On each side of a walking frame, a brace ties the front leg to the rear leg so that they can't spread under load. The legs are 25 mm aluminium tubes that run apart downwards, each leaning 6°. At the datum height their axes are 371 mm apart, and there a 5 mm rivet passes through each leg, square to it and in the plane of the two legs. The brace must not swivel on these rivets. Along the legs it has 140 mm free above the rivets; below them, a sliding collar comes up to 36 mm. Each foot carries up to 260 N and stands 508 mm below its rivet, which pulls the brace with about 60 N. The frame must be light and stands in damp rooms. Yearly need: 100,000.

A pull of 60 N is small, so the joint at the leg matters more than the tube. I use 22 × 1.2 mm tube in 6061, bent at two corners to a 45 mm radius so that both ends run down along the legs. The outside of these bends stretches by 11/45 = 24%, and T6 would crack at about 10%, so the tube is bent in the T4 temper and aged to T6 afterwards. Its ends are then annealed, since they are folded flat; they stay soft, but even soft 6061 yields only at about 55 MPa. The straight part lies 75 mm above the rivets; 60 N × 75 mm over 387 mm³ is only 12 MPa.

The last 28 mm of each end is pressed shut to a double wall of 2.4 mm and cupped round about 140° of the leg. The cup stops the brace from swivelling, so one rivet at each end does. The hole sits 21 mm from the end, which keeps the brace 15 mm clear of the collar.

Pressing the ends shut would trap the anodising bath, so each end has a 3 mm drain hole on the side toward the leg. The riveting press closes the cups on the leg itself. That gives a close fit, but the anodised film may craze there.

The model, in CadQuery:

```python
"""Side brace, with z up and y from the front leg to the rear one.

The origin lies on the front leg's axis, 447 mm up the leg from its rivet. Depths run down a leg from that height,
where the two axes are RAIL apart.
"""

from math import cos, degrees, pi, radians, sin, tan
import cadquery as cq

RAIL = 278
LEAN = 6
WALL = 1.2                              # all aluminium tube
LEG_D = 25
BRACE_D, BRACE_BEND, BRACE_DROP, BRACE_END = 22, 45, 370, 468
TAB = 28                                # each end is pressed shut and cupped round its leg
RIVET_HOLE = 5.2
RIVET_AT = 447
VENT_D = 3
FRONT_LEG = cq.Location((0, 0, 0), (1, 0, 0), -LEAN)
REAR_LEG = cq.Location((0, RAIL, 0), (0, 0, 1), 180) * FRONT_LEG
ARCH = (FRONT_LEG, REAR_LEG)


def down(depth, y=0):
    return cq.Location((0, y, -depth))


BRACE_OFFSET = (LEG_D + BRACE_D) / 2
BRACE_CORNER = BRACE_DROP / cos(radians(LEAN)) - BRACE_OFFSET * tan(radians(LEAN))
TAB_W, TAB_RUN = pi * (BRACE_D - WALL) / 2 + WALL, 1.2 * BRACE_D
DRAIN = (0, LEG_D / 2, -(BRACE_END - TAB - TAB_RUN / 2))      # at the foot of the brace's hollow, toward the leg


def brace_path(end):
    """The brace's centre line, as (y, z) points: each end, and where each bend starts and stops."""
    setback = BRACE_BEND * tan(radians(90 - LEAN) / 2)
    front, rear = (
        [(leg * down(depth, BRACE_OFFSET)).toTuple()[0][1:] for depth in (end, BRACE_CORNER + setback)]
        for leg in ARCH
    )
    corner_y = (FRONT_LEG * down(BRACE_CORNER, BRACE_OFFSET)).toTuple()[0][1]
    top = [(corner_y + setback, -BRACE_DROP), (RAIL - corner_y - setback, -BRACE_DROP)]
    return front + top + rear[::-1]


def bent_tube(points, d):
    path = (
        cq.Workplane("YZ")
        .moveTo(*points[0])
        .lineTo(*points[1])
        .tangentArcPoint(points[2], relative=False)
        .lineTo(*points[3])
        .tangentArcPoint(points[4], relative=False)
        .lineTo(*points[5])
    )
    start = cq.Plane(
        origin=(0, *points[0]),
        xDir=(1, 0, 0),
        normal=(0, sin(radians(LEAN)), cos(radians(LEAN))),
    )
    return cq.Workplane(start).circle(d / 2).circle(d / 2 - WALL).sweep(path)


def mirrored_face(first, *others):
    """The upward face bounded by some edges and their mirror images across x = 0."""
    half = first
    for edge in others:
        half = half.fuse(edge).clean()
    outline = half.fuse(*half.mirror("YZ").Edges()).clean()
    face = cq.Face.makeFromWires(cq.Wire.combine(outline.Edges())[0])
    if face.normalAt().z < 0:
        face = face.mirror("XY")
    return face.clean()


def cupped(inset):
    """Sections of a brace's end, inset from its skin: shut and wrapped round the leg, and round again further up."""
    r, gap = LEG_D / 2 + WALL, max(WALL - inset, 0.05)
    wrap = degrees((TAB_W / 2 - WALL) / r)

    def polar(radius, angle):
        return cq.Vector(radius * cos(radians(angle)), radius * sin(radians(angle)), 0)

    inner = cq.Edge.makeThreePointArc(*(polar(r - gap, a) for a in (90, 90 - wrap / 2, 90 - wrap)))
    outer = cq.Edge.makeThreePointArc(*(polar(r + gap, a) for a in (90 - wrap, 90 - wrap / 2, 90)))
    lip = cq.Edge.makeTangentArc(inner.endPoint(), inner.tangentAt(1), outer.startPoint())
    shut = mirrored_face(inner, outer, lip)
    round_ = mirrored_face(*(
        cq.Edge.makeCircle(
            BRACE_D / 2 - inset, cq.Vector(0, BRACE_OFFSET, 0), cq.Vector(0, 0, 1), start, start + size
        )
        for start, size in ((-90, 25), (-65, 85), (20, 70))
    ))
    return shut, round_


tab, run = down(BRACE_END - TAB), down(BRACE_END - TAB - TAB_RUN)
skin, hollow = ([section.moved(at) for at, section in zip((tab, run), cupped(inset))] for inset in (0, WALL))
end = (
    cq.Workplane(obj=cq.Solid.makeLoft([section.outerWire() for section in skin]))
    .cut(cq.Workplane(obj=cq.Solid.makeLoft([section.outerWire() for section in hollow])))
    .union(cq.Workplane(obj=cq.Solid.extrudeLinear(skin[0], cq.Vector(0, 0, -TAB))))
    .cut(cq.Workplane("XZ", origin=(0, 0, -RIVET_AT)).cylinder(2 * LEG_D, RIVET_HOLE / 2))
    # for the anodising bath
    .cut(cq.Workplane("XZ", origin=DRAIN).cylinder(6 * WALL, VENT_D / 2))
)

brace = bent_tube(brace_path(BRACE_END - TAB - TAB_RUN), BRACE_D)
for leg in ARCH:
    brace = brace.union(cq.Workplane(obj=end.val().moved(leg)))

result = brace
```
